- Keeps dust and spilled water from passing a camera window in a robot's load table.
- The window is a clear plastic disc with a flange 92 mm across. It lies in a recess 93 mm across.
- Below it is a flat land round an 80 mm opening, through which the camera looks. The lens is on the opening's axis, 7.6 mm below the land.
- With the clamping ring screwed down, 0.8 mm remains between flange and land.
- The ring's six M3 screws lie outside the recess.
- The window is removed now and then for cleaning.
- Indoors; 400 a year.

A static face seal with a fixed 0.8 mm gap needs only a flat ring. It is cut from 1 mm EPDM sheet with a steel-rule die, since the shape has no third dimension and the tool is cheap. Clamped, it is squeezed by 0.2 mm, a fifth of its thickness. The ring's metal seat sets this, not the screw torque, so the window is not overstressed.

The gasket is 91 mm outside and 81 mm inside. The inner edge is cut 0.5 mm back from the opening. Rubber keeps its volume, so at 0.8 mm thick the 5 mm width grows to 6.25 mm, about 0.6 mm each way on average. Its faces are held, so the edges bulge half as much again, about 0.9 mm, and the inner edge then stands up to about 0.4 mm into the opening. The camera does not see it: the rim is 40 mm out and only 7.6 mm above the lens, about 79 degrees off its axis. Outside, 1 mm is left to the recess wall, so the rubber can spread when squeezed. The 5 mm width is enough to handle without tearing. EPDM suits water and ageing, and it is bonded to the land so that it stays put when the window comes out.

CAD program (CadQuery, mm):

```python
"""Window gasket."""

import cadquery as cq

WINDOW_D = 80
WINDOW_FLANGE = (92, 2)
GASKET_T = 1

result = (
    cq.Workplane("XY")
    .circle((WINDOW_FLANGE[0] - 1) / 2)
    .circle((WINDOW_D + 1) / 2)
    .extrude(GASKET_T)
)
```
